A 22 mm gearmotor drives each wheel of a small combat robot. It has to hang in a 10 mm polyethylene side plate and draw out toward the wheel for a quick change. Please design the piece that joins the two.

All positions are from the shaft's axis. The gearmotor's face has a centring boss, 10 mm across and 1.5 high, and four M2 threads, 4 mm deep, on an 18 mm circle at 45° to the horizontal. Its case is 23 mm across. The side plate has a 23.4 mm hole, with a notch for the motor's leads, 7 mm wide, reaching 15 mm above the axis. Round the hole, its outer face will be routed 2.66 mm deep to your piece's outline, with 0.1 mm of play all round. M3 bolts pass through the side plate 17 mm ahead of and behind the axis.

The wheel's hub turns only 2 mm outside the side plate's outer face. Let nothing stand proud of that face. The peak torque is 0.3 N m, with shocks from landings. We need six a year.

Polyethylene would creep under four small M2 heads, so a metal plate takes them and spreads the load over two M3 bolts. At 0.3 N m each M3 carries only 0.3/0.034 = 9 N. Landing shocks matter more; the plate is let into the side plate and passes them on through its edge.

It is laser cut from 2.5 mm 6061 aluminium, then drilled, countersunk and reamed in a jig. The thickness covers the 1.5 mm boss and holds the 1.7 mm deep M3 countersinks, so every head lies flush and the wheel passes. A plate as thick as the recess is deep would need 2.66 mm, which is no stock thickness in 6061. 2.5 mm is one, and leaves the plate 0.16 mm below the side plate's face.

The disc is 27 mm across and overlaps the 23.4 mm hole by 1.8 mm all round. Two ears of 5 mm radius carry the M3 bolts. A third ear reaches 17.5 mm up and closes the lead notch against grit. The 10.1 mm bore centres the gearmotor on its boss.

CAD program (FreeCAD, mm):

```python
"""Gearmotor mount. Let into the side plate's outer face"""

import math
import FreeCAD as App
import Part
from FreeCAD import Vector


def sin(degrees):
    return math.sin(math.radians(degrees))


def cos(degrees):
    return math.cos(math.radians(degrees))


def along(start, angle, distance):
    """The point that lies that far from start, at that angle."""
    return start + Vector(distance * cos(angle), distance * sin(angle), 0)


CLEAR = {2: 2.2, 3: 3.4, 4: 4.5}  # for metric screws
SINK = {2: 4.5, 3: 6.8, 4: 9.0}  # countersinks for ISO 10642 heads
GEARBOX_BOSS = (10, 1.5)
GEARBOX_PCD = 18
PLATE_T, MOUNT_R, MOUNT_BOLT, MOUNT_EAR = 2.5, 13.5, 17, 5  # stock sheet, in a recess 2.66 deep
LEAD_WAY = (7, 15)  # width and reach of the notch that passes the motor's leads
MOUNT_BORE = GEARBOX_BOSS[0] + 0.1
GEARBOX_HOLES = [along(Vector(0, 0, 0), 45 + 90 * k, GEARBOX_PCD / 2) for k in range(4)]


def turned(profile):
    """A solid of revolution about z from (radius, z) corners."""
    points = [Vector(r, 0, z) for r, z in profile]
    face = Part.Face(Part.makePolygon(points + points[:1]))
    return face.revolve(Vector(0, 0, 0), Vector(0, 0, 1), 360)


def sunk_hole(hole, sink, depth):
    """The room of a countersunk hole, from z = 0 down."""
    return turned([(0, 0), (sink / 2, 0), (hole / 2, (hole - sink) / 2), (hole / 2, -depth), (0, -depth)])


def arc(centre, radius, start, end):
    """An arc about centre, counterclockwise between two angles."""
    points = [along(centre, a, radius) for a in (start, (start + end) / 2, end)]
    return Part.Arc(*points).toShape()


def line(start, end):
    return Part.LineSegment(start, end).toShape()


def mount_outline():
    """The third ear covers the notch for the leads."""
    centre = Vector(0, 0, 0)
    right, left = MOUNT_BOLTS
    top = Vector(0, LEAD_WAY[1] - MOUNT_EAR / 2, 0)
    # angles between each ear's axis and the normals of its tangent sides
    side = math.degrees(math.acos((MOUNT_R - MOUNT_EAR) / MOUNT_BOLT))
    upper = math.degrees(math.acos((MOUNT_R - MOUNT_EAR) / top.y))

    # the sides of neighbouring ears meet outside the disc
    middle = (side + 90 - upper) / 2
    reach = MOUNT_R / cos(side - middle)
    right_corner = along(centre, middle, reach)
    left_corner = along(centre, 180 - middle, reach)

    return Part.Face(Part.Wire([
        arc(right, MOUNT_EAR, -side, side),
        line(along(right, side, MOUNT_EAR), right_corner),
        line(right_corner, along(top, 90 - upper, MOUNT_EAR)),
        arc(top, MOUNT_EAR, 90 - upper, 90 + upper),
        line(along(top, 90 + upper, MOUNT_EAR), left_corner),
        line(left_corner, along(left, 180 - side, MOUNT_EAR)),
        arc(left, MOUNT_EAR, 180 - side, 180 + side),
        line(along(left, 180 + side, MOUNT_EAR), along(centre, 180 + side, MOUNT_R)),
        arc(centre, MOUNT_R, 180 + side, 360 - side),
        line(along(centre, -side, MOUNT_R), along(right, -side, MOUNT_EAR)),
    ]))


MOUNT_BOLTS = [Vector(MOUNT_BOLT, 0, 0), Vector(-MOUNT_BOLT, 0, 0)]

mount = mount_outline().extrude(Vector(0, 0, PLATE_T))
mount = mount.cut(Part.makeCylinder(MOUNT_BORE / 2, PLATE_T + 2, Vector(0, 0, -1)))
for places, screw in ((GEARBOX_HOLES, 2), (MOUNT_BOLTS, 3)):
    for place in places:
        hole = sunk_hole(CLEAR[screw], SINK[screw], PLATE_T)
        mount = mount.cut(hole.translated(place + Vector(0, 0, PLATE_T)))

result = mount
Part.show(result)
```
